We need the rope drum of an aileron servo, 500 a year. It rides on a 10 mm shaft and slips between two steel friction plates.

From the drum's outer end, the plates' rubbing faces are at 9.5 and 19 mm. The outer plate is 42 mm across and comes in from that end. Six acetal pads, 11 mm across and 2 thick, are fixed in the drum: three at a radius of 15 mm toward the outer plate, three at 20 mm toward the inner one.

A 1.6 mm wire rope runs at a radius of 28.1 mm. From its middle, the legs wrap 330° and 390°, and the drum turns 150° each way. The rope's middle carries a swaged T: a barrel 9 mm long and 2.9 square, on a 2.9 mm shank 3.7 long. It has to be held firmly, yet come out for a new rope. Rope guards stand 29.6 mm from the axis. The legs pull sideways with 320 N. Cold goes down to -40 °C.

Rope radius and guards fix the outside: 58 mm across, with a groove 1.7 mm deep, so the rope's crown stays just below the rim. The longest wrap is 390 + 150 = 540°, or 1.5 turns from the middle. At a pitch of 3.5 mm, the 18.5 mm width has room for 2.6.

I turn the drum from 6061, with recess, bore and helix in one chucking, so that groove and bore run true. A recess 43 mm across and 10 deep takes the outer plate. The bore is 12 mm, for a dry bush on the shaft.

The mill sinks 11 mm pockets, 1.5 deep, so each pad stands 0.5 mm proud. The pads are pressed in with 0.08 mm, more than they shrink at -40 °C. The rope's barrel lies in a slot with its floor at 26 mm radius, and an M3 set screw from the outer end grips its shank. The rope pulls just outside the bore's length, so the plates' pressure must keep the drum square.

The model, in build123d:

```python
"""Capstan."""

import math
from build123d import *

def polar(radius, angle):
    return Vector(radius, 0).rotate(Axis.Z, angle)


LEAD_IN = 0.4  # chamfer of the recess's mouth and the bore's inner end
M3 = 3
CAPSTAN_D, CAPSTAN_W, CAPSTAN_EDGE = 58, 18.5, 0.5
GROOVE_PITCH, GROOVE_DEPTH = 3.5, 1.7
GROOVE_ROOT, GROOVE_ANGLE = 0.9, 60
RECESS_D, RECESS_DEPTH = 43, 10
LINER_D = 12
DISC_POCKET_D, DISC_T, DISC_PROUD = 11, 2, 0.5
DISC_ANGLES, FRONT_DISC_R, REAR_DISC_R = (60, 180, 300), 15, 20
FRONT_DISCS, REAR_DISCS = ([polar(radius, angle) for angle in DISC_ANGLES] for radius in (FRONT_DISC_R, REAR_DISC_R))
BRIDLE_HOLE = 3
BRIDLE_PIN_FOOT = 22.3
BARREL_L, BARREL_FLOOR = 9, 26
SET_SCREW_R = 24


def half_section(corners):
    """The half section of a turned piece, through (diameter, z, chamfer) corners; the chamfer may be left off."""
    with BuildSketch(Plane.XZ) as sketch:
        Polygon(*[(corner[0] / 2, corner[1]) for corner in corners], align=None)
        for d, z, *edge in corners:
            if edge:
                chamfer(sketch.vertices().sort_by_distance((d / 2, z, 0))[0], edge[0])
    return sketch.sketch


UP = (Align.CENTER, Align.CENTER, Align.MIN)


def capstan_section():
    return [(LINER_D, RECESS_DEPTH), (RECESS_D, RECESS_DEPTH), (RECESS_D, 0, LEAD_IN), (CAPSTAN_D, 0, CAPSTAN_EDGE), (CAPSTAN_D, CAPSTAN_W, CAPSTAN_EDGE), (LINER_D, CAPSTAN_W, LEAD_IN)]


root, rim = CAPSTAN_D / 2 - GROOVE_DEPTH, CAPSTAN_D / 2 + 0.2
mouth = GROOVE_ROOT / 2 + (rim - root) * math.tan(math.radians(GROOVE_ANGLE / 2))
with BuildPart() as turn:
    with BuildSketch(Plane.XZ):
        Polygon((root, -GROOVE_ROOT / 2), (rim, -mouth), (rim, mouth), (root, GROOVE_ROOT / 2), align=None)
    sweep(path=Edge.make_helix(GROOVE_PITCH, GROOVE_PITCH, root), is_frenet=True)
turns = math.ceil(CAPSTAN_W / 2 / GROOVE_PITCH + 0.5)
with BuildPart() as capstan:
    revolve(half_section(capstan_section()), Axis.Z)
    for k in range(-turns, turns):
        with Locations((0, 0, CAPSTAN_W / 2 + k * GROOVE_PITCH)):
            add(turn.part, mode=Mode.SUBTRACT)
    with Locations(*[at + Vector(0, 0, RECESS_DEPTH) for at in FRONT_DISCS], *[at + Vector(0, 0, CAPSTAN_W) for at in REAR_DISCS]):
        Cylinder(DISC_POCKET_D / 2, 2 * (DISC_T - DISC_PROUD), mode=Mode.SUBTRACT)
    with Locations(Location((BRIDLE_PIN_FOOT, 0, CAPSTAN_W / 2), (0, 90, 0))):
        Cylinder(BRIDLE_HOLE / 2, BARREL_L, align=UP, mode=Mode.SUBTRACT)
    with BuildSketch(Plane.YZ.offset(BARREL_FLOOR)):
        with Locations((0, CAPSTAN_W / 2)):
            SlotCenterToCenter(BARREL_L, BRIDLE_HOLE)
    extrude(amount=BARREL_L, mode=Mode.SUBTRACT)
    with Locations((SET_SCREW_R, 0, 0)):
        Cylinder(M3 / 2, CAPSTAN_W / 2, align=UP, mode=Mode.SUBTRACT)

result = capstan.part
```
